Two of these, one on each side, tie the front of a 14-level sample tower together. Boxes slide out between them, and cold gas must get in through the sides.

Heights are from the tower's underside:
- Fourteen trays start at 0 and repeat every 54.8 mm. Each has a side flange 15 mm high, to be joined 9.5 mm above the tray's underside.
- A top plate ends at 768.7 mm, with flanges 15 mm down, to be joined 9.5 mm below its top.
- All flanges lie in one vertical plane and begin at the tower's front edge, which the part may not pass.
- The part may stand out up to 2 mm from that plane.
- Load: 56 N of pull in the handle test, a quarter of 225 N.
- Gloved hands reach past it. Service to -196 °C.
- Quantity: 3,000 a year.

A flat strip is enough here: the flanges share one plane, and the pull is small. It is 0.8 mm 5052-H32, 22 mm wide and 768.7 mm long, the full height of the tower. At 56 N the stress is 56 / (22 × 0.8) = 3.2 MPa, so strength does not set the width. The strip gives each spot weld 11 mm of metal on either side and leaves most of the tower's side open to the gas.

It is laser cut, with no bends. Fifteen weld spots, 3.5 mm across and 0.1 mm deep, lie along the middle of the outer face at the joint heights. Being on the centre line, they suit the left and the right side alike. The two top spots are only 37.3 mm apart, against 54.8 mm elsewhere, which shows the welder which end is up. The corners are rounded to 1.5 mm for the gloves.

CAD program (FreeCAD, mm):

```python
"""Front upright. Lies flat along x, outer face up."""

import FreeCAD as App
import Part
from FreeCAD import Vector

LEVELS = 14
PITCH = 54.8  # cryobox bay: 138 wide, 139.6 deep, 54 high (136.6 between the top plate's flanges), 135 deep behind the rod
T = 0.8
TOP_T = 1.5
CORNER_R = 1.5  # of all blanks
STRIP_W = 22
SPOT_D, SPOT_DEPTH = 3.5, 0.1  # dent of a spot weld; until it is welded, an etched ring marks its place
SPOT_UP = 9.5  # on the flanges: a 16 mm electrode clears the tray's floor
HEIGHT = LEVELS * PITCH + TOP_T
SPOT_Z = [level * PITCH + SPOT_UP for level in range(LEVELS)] + [HEIGHT - SPOT_UP]

part = Part.makeBox(HEIGHT, STRIP_W, T, Vector(0, -STRIP_W / 2, 0))
corners = [e for e in part.Edges if abs(e.CenterOfMass.z - T / 2) < 0.01]
part = part.makeFillet(CORNER_R, corners)
part = part.cut([Part.makeCylinder(SPOT_D / 2, SPOT_DEPTH, Vector(z, 0, T - SPOT_DEPTH)) for z in SPOT_Z])

result = part
Part.show(result)
```
